The end of a robot thumb works against the fingertips in every pinch, so it needs a soft, rounded body on its steel core.

Datum: the thumb's end joint, z toward the tip, y toward the back.
- The core is 6.8 mm wide. Its palm face is at y −4 from z 2 upward. Its back slopes from y 3.3 at z 6 to y 1 at z 22, where it ends. Below z 2 a foot reaches out to y −7.2 on the palm side. The pin of the link that bends the tip is pressed into it from the side, at y −5.3 and z 0, so the foot must stay free of rubber.
- The segment below has a cheek on each side of the core, rounded about the joint at 4 mm radius. Its shoulders lie at z −2.8 on the back and z −2.1 on the palm side. The tip turns through about 25 degrees between them, mostly toward the palm.
- Pinch force: 15 N in normal work and up to 26 N, near z 17 on the palm side.
- The whole tip should fit within 18 mm square and end below z 30.
- 1,000 a year.

A pinch works best if the thumb gives a little and wraps round the object, so here the soft part is a thick body. I mould TPU straight over the core. At z 12 it is about 4.5 mm deep on the palm side, 4 mm on each flank and 3.4 mm on the back. It ends in a dome at z 25.4, with 3.4 mm of rubber over the steel, so a knock on the end does not reach metal at once.

TPU does not bond to bare stainless steel, and the core tapers toward its end without a hole or an undercut. On bare steel, nothing but the rubber's own shrinkage would hold the body on. So I have the steel under the rubber blasted and coated with a primer for TPU on metal before it goes into the mould. The rest of the core is masked meanwhile, so that the joint and the pressed pin keep their clean, smooth steel. The bond covers about 495 mm², and a pull as strong as the hardest pinch, 26 N, then loads it with only 0.05 N/mm².

The body is about 15 mm wide and narrows toward the tip. Its lower edge follows the joint. An arch reaching z 4.5 clears the two cheeks. On the back the rubber comes down to about z −1.4 and hides the joint, 1.4 mm above the shoulder. On the palm side it stops near z 3, because that edge swings down as the tip folds. There it also leaves the core's foot and its pin free.

CAD program (CadQuery, mm):

```python
"""Thumb cap."""

import math
import cadquery as cq

DRAFT = 1
TONGUE_W = 6.8
THUMB_CAP_ROWS = [(-3, 7.7, -7.4, 8.8, 3), (5, 7.6, -7.9, 7.4, 2.8), (12, 7.4, -8.5, 5.8, 2.6), (19, 7, -7.9, 4.5, 2.5)]
THUMB_TIP = 25.4
THUMB_CORE = [(-7.2, -1.7, 1.8), (3.3, -4, 3.2), (3.3, 6, 5), (1, 22, 2), (-4, 22, 2), (-4, 2, 1.1), (-7.2, 2, 1.8)]


def profile(corners):
    """A side outline, in (y, z), of straight lines with rounded corners."""
    points, bends = [cq.Vector(*c[:2]) for c in corners], []
    for k, (p, corner) in enumerate(zip(points, corners)):
        r = corner[2] if len(corner) > 2 else 0
        a, b = (points[k - 1] - p).normalized(), (points[(k + 1) % len(points)] - p).normalized()
        half = math.acos(a.dot(b)) / 2
        bends.append((p + a * (r / math.tan(half)), p + (a + b).normalized() * (r / math.sin(half) - r), p + b * (r / math.tan(half))) if r else (p,))
    outline = cq.Workplane("YZ").moveTo(bends[-1][-1].x, bends[-1][-1].y)
    for bend in bends:
        outline = outline.lineTo(bend[0].x, bend[0].y)
        if len(bend) > 1:
            outline = outline.threePointArc(bend[1], bend[2])
    return outline.close()


def drafted(corners, half):
    """A side outline that narrows from the middle plane to both sides."""
    return profile(corners).extrude(half, taper=DRAFT).mirror("YZ", union=True)


def widening(corners, half):
    """A side outline that widens from the middle plane to both sides: what a mould takes away."""
    return profile(corners).extrude(half, taper=-DRAFT).mirror("YZ", union=True)


def last_up_to(values, v):
    """The index of the last of the rising values that is not above v."""
    return sum(u <= v for u in values) - 1


def between(rows, z):
    """The row at z, on curves that pass through the given rows and never overshoot them."""
    rates = [[(v - u) / (b[0] - a[0]) for u, v in zip(a, b)] for a, b in zip(rows, rows[1:])]
    slopes = [rates[0], *([2 * p * q / (p + q) if p * q > 0 else 0 for p, q in zip(a, b)] for a, b in zip(rates, rates[1:])), rates[-1]]
    k = min(max(last_up_to([r[0] for r in rows], z), 0), len(rows) - 2)
    h = rows[k + 1][0] - rows[k][0]
    t = (z - rows[k][0]) / h
    return [(1 + 2 * t) * (1 - t) ** 2 * a + t * (1 - t) ** 2 * h * p + t * t * (3 - 2 * t) * b + t * t * (t - 1) * h * q
            for a, b, p, q in zip(rows[k], rows[k + 1], slopes[k], slopes[k + 1])]


def steps(z0, z1, count):
    return [z0 + (z1 - z0) * k / (count - 1) for k in range(count)]


def arch(x0, x1, rise, fullness, count):
    """Evenly spaced points of half a superellipse from x1 over to x0; its flanks lean in for draft."""
    lean = 1.5 * math.tan(math.radians(DRAFT)) * rise
    turns = [(math.cos(t), abs(math.sin(t)) ** (2 / fullness) if 0 < k < 400 else 0) for k, t in enumerate(steps(0, math.pi, 401))]
    fine = [((x0 + x1) / 2 + ((x1 - x0) / 2 - lean * s) * math.copysign(abs(c) ** (2 / fullness), c), rise * s) for c, s in turns]
    run = [0]
    for a, b in zip(fine, fine[1:]):
        run.append(run[-1] + math.dist(a, b))
    spots = [(min(last_up_to(run, s), 399), s) for s in steps(0, run[-1], count + 1)]
    return [tuple(u + (v - u) * (s - run[i]) / (run[i + 1] - run[i]) for u, v in zip(fine[i], fine[i + 1])) for i, s in spots]


def closed(points, start):
    points = points[start:] + points[:start]
    return cq.Wire.assembleEdges([cq.Edge.makeSpline([cq.Vector(*p) for p in points], periodic=True, parameters=list(range(len(points) + 1)))])


def digit_skin(rows, tip):
    """The smooth body of a finger segment; it ends at tip in a dome."""
    rows = [tuple(between(rows, z)) for z in steps(rows[0][0], rows[-1][0], round((rows[-1][0] - rows[0][0]) / 2.5))]
    (z, w, y0, y1, n), last = rows[-1], rows[-2]
    for a in map(math.radians, (22, 42, 58, 71, 80, 86)):
        rise = (tip - z) * math.sin(a)
        across, y, half = (now + (now - was) * rise / (z - last[0]) for now, was in ((w, last[1]), ((y0 + y1) / 2, (last[2] + last[3]) / 2), ((y1 - y0) / 2, (last[3] - last[2]) / 2)))
        f = math.cos(a) ** 0.72
        rows.append((z + rise, across * f, y - half * f, y + half * f, 2 + (n - 2) * f))
    wires = []
    for z, w, y0, y1, n in rows:
        half = arch(-w, w, (y1 - y0) / 2, n, 10)[:-1]
        wires.append(closed([(s * x, (y0 + y1) / 2 + s * y, z) for s in (1, -1) for x, y in half], 14))
    return cq.Workplane(obj=cq.Solid.makeLoft(wires))


def thumb_cap_body():
    root = [(-12, -6), (12, -6), (12, -1.6), (4.6, -1.2), (3.8, 4.5, 3.6), (-2.6, 4.5, 3), (-4.6, 2.6, 1), (-12, 3.2)]
    return digit_skin(THUMB_CAP_ROWS, THUMB_TIP).cut(widening(root, 10))


# Moulded onto the core, whose steel is blasted and primed here: TPU doesn't bond to it bare.
result = thumb_cap_body().cut(drafted(THUMB_CORE, TONGUE_W / 2))
```
